We need the lower plate of a wrist-mounted vacuum unit's frame, 1,500 a year. Heights are from the vacuum port's face, positions from the tool axis.

- Cup plate: seats at 3.5 mm on a 56 mm face, four M4 at (±14, ±14).
- Port plug: M32 × 1 from below, 4 mm of thread starting at 3.7 mm. Its rim and 25 mm filter stop at 11 mm; the filter's open 22 mm needs 1 mm free above.
- Ejector's eye: sits at 18 mm on a 12 × 1.5 O-ring, held by a G1/8 hollow screw reaching down to 12 mm.
- Ejector's legs: at 14 mm, (±24, 0), M3.
- Four posts, 8.85 mm across: feet at 13 mm, (±28, ±30.5), M4 countersunk from below.
- Lower shell: floor top at 8.6 mm, M3 at (±30, ±14).

Keep within 72 × 80 mm, with bays 22 mm wide free beyond y = ±32 for sensor and cable. Pull is 400 N downward. The underside must stay airtight.

The plate joins a 400 N pull at its middle to four posts at its corners, and seals two air joints on the way. I mill it from 6061-T6 in two settings: top and outline first, then the spigot and plug seat.

The plate is 5.4 mm thick. Each post's 100 N acts 13.4 mm outside the spigot, which gives 18 MPa in a strip 15 mm wide. A 19 mm boss rises to 18 mm and gives the hollow screw 6 mm of thread. Its O-ring groove faces up and its inner wall is 12.1 mm across, so the ring grips it while the ejector is lowered.

Recesses 9 mm wide and 1 mm deep place the posts. The M32 thread is tapped 5.8 mm deep, past the end of the plug's thread, so the plug's rim can reach its seat. The M4 holes for the cup plate and the M3 holes for the legs are blind. Notches 24 mm wide clear the sensor and cable.

The part in build123d (millimetres):

```python
"""Base."""

import math
from build123d import *

BOTTOM_Z = 6.2  # underside of the lower shell
WALL = 2.4
FLOOR_Z = BOTTOM_Z + WALL
FLOOR_SCREWS = [(sx * 30, sy * 14) for sx in (-1, 1) for sy in (-1, 1)]
POSTS = [(sx * 28, sy * 30.5) for sx in (-1, 1) for sy in (-1, 1)]
POST_SEAT_D = 9
POST_SEAT = 1
BASE_Z, BASE_CORNER_R = 14, 6
BASE_L, BASE_W = 2 * (POSTS[-1][0] + BASE_CORNER_R), 2 * (POSTS[-1][1] + BASE_CORNER_R)
NOTCH_W, NOTCH_Y, NOTCH_R = 24, 29, 5.5
SPIGOT_D = 56
SPIGOT_Z = 3.5
PORT_BOSS_D, PORT_BOSS_Z = 19, 18
BOSS_GROOVE, FACE_GLAND = (12.1, 16), 1.15  # the groove faces up and grips its ring; a face seal squeezes a cord of 1.5 to this
G18_D = 9.73
ADAPTER_HOLES = [(sx * 14, sy * 14) for sx in (-1, 1) for sy in (-1, 1)]  # M4, for a plate with several cups
ADAPTER_TAPPED, ADAPTER_DRILLED, LEG_TAPPED, LEG_DRILLED = 6.5, 8.5, 6, 7.5  # blind, so that the underside stays shut
EDGE = 0.3
PLUG_D = 32
PLUG_CORE = 31
PLUG_TAPPED = 5.8
PLUG_SEAT_Z = 11
FILTER_OPEN_D = 22
CLEAN_ROOM = 1
M4_CLEAR = 4.5
M3_CORE = 2.5
M4_CORE = 3.3
POST_HEAD_D = 8.96
LEGS = [(-24, 0), (24, 0)]
DOWN = (Align.CENTER, Align.CENTER, Align.MAX)


def tan(degrees):
    return math.tan(math.radians(degrees))


def turned(profile, plane=Plane.XY):
    """A body of revolution about the plane's normal, from its outline as (radius, height)."""
    with BuildPart() as body:
        with BuildSketch(Plane(plane.origin, plane.x_dir, -plane.y_dir)):
            Polygon(*profile, align=None)
        revolve(axis=Axis(plane.origin, plane.z_dir))
    return body.part


def rod(steps, plane=Plane.XY):
    """A solid body of revolution through (diameter, height) steps."""
    return turned([(0, steps[0][1]), *[(d / 2, z) for d, z in steps if d], (0, steps[-1][1])], plane)


def tapped(d, core, thread_depth, drilled_depth):
    """The steps of a blind tapped hole, down to the drill's point."""
    return [(d, 0), (d, thread_depth), (core, thread_depth), (core, drilled_depth), (0, drilled_depth + core / 2 / tan(70))]


def post_screw_hole():
    return rod([(POST_HEAD_D, 0), (M4_CLEAR, (POST_HEAD_D - M4_CLEAR) / 2), (M4_CLEAR, 6)])


def base_outline():
    with BuildSketch() as outline:
        RectangleRounded(BASE_L, BASE_W, BASE_CORNER_R)
        with GridLocations(0, 2 * (NOTCH_Y + NOTCH_W / 2), 1, 2):  # room for the sensor and the cable
            RectangleRounded(NOTCH_W, NOTCH_W, NOTCH_R, mode=Mode.SUBTRACT)
        fillet(outline.vertices().filter_by(lambda v: abs(abs(v.X) - NOTCH_W / 2) < 0.01 and abs(v.Y) > BASE_W / 2 - 0.01), 1.5)
    return outline.sketch


with BuildPart() as base:
    with BuildSketch(Plane.XY.offset(FLOOR_Z)):
        add(base_outline())
    extrude(amount=BASE_Z - FLOOR_Z)
    add(rod([(SPIGOT_D - 2 * EDGE, SPIGOT_Z), (SPIGOT_D, SPIGOT_Z + EDGE), (SPIGOT_D, FLOOR_Z)]))
    add(rod([(PORT_BOSS_D, BASE_Z), (PORT_BOSS_D, PORT_BOSS_Z - EDGE), (PORT_BOSS_D - 2 * EDGE, PORT_BOSS_Z)]))
    add(rod([(PLUG_D + 2 * EDGE, SPIGOT_Z), (PLUG_D, SPIGOT_Z + EDGE), (PLUG_D, SPIGOT_Z + PLUG_TAPPED), (PLUG_CORE, SPIGOT_Z + PLUG_TAPPED), (PLUG_CORE, PLUG_SEAT_Z),
             (FILTER_OPEN_D, PLUG_SEAT_Z), (FILTER_OPEN_D, PLUG_SEAT_Z + CLEAN_ROOM)]), mode=Mode.SUBTRACT)
    with Locations((0, 0, PORT_BOSS_Z)):
        CounterSinkHole(G18_D / 2, G18_D / 2 + EDGE, PORT_BOSS_Z, 90)
    with BuildSketch(Plane.XY.offset(PORT_BOSS_Z)):
        Circle(BOSS_GROOVE[1] / 2)
        Circle(BOSS_GROOVE[0] / 2, mode=Mode.SUBTRACT)
    extrude(amount=-FACE_GLAND, mode=Mode.SUBTRACT)
    with Locations(*FLOOR_SCREWS):
        Hole(1.5)
    with Locations(*[(x, y, SPIGOT_Z) for x, y in ADAPTER_HOLES]):
        add(rod(tapped(4, M4_CORE, ADAPTER_TAPPED, ADAPTER_DRILLED)), mode=Mode.SUBTRACT)
    with Locations(*[Plane((x, y, BASE_Z), z_dir=(0, 0, -1)) for x, y in LEGS]):
        add(rod(tapped(3, M3_CORE, LEG_TAPPED, LEG_DRILLED)), mode=Mode.SUBTRACT)
    with Locations(*[(x, y, FLOOR_Z) for x, y in POSTS]):
        add(post_screw_hole(), mode=Mode.SUBTRACT)
    with Locations(*[(x, y, BASE_Z) for x, y in POSTS]):
        Cylinder(POST_SEAT_D / 2, POST_SEAT, align=DOWN, mode=Mode.SUBTRACT)

result = base.part
```
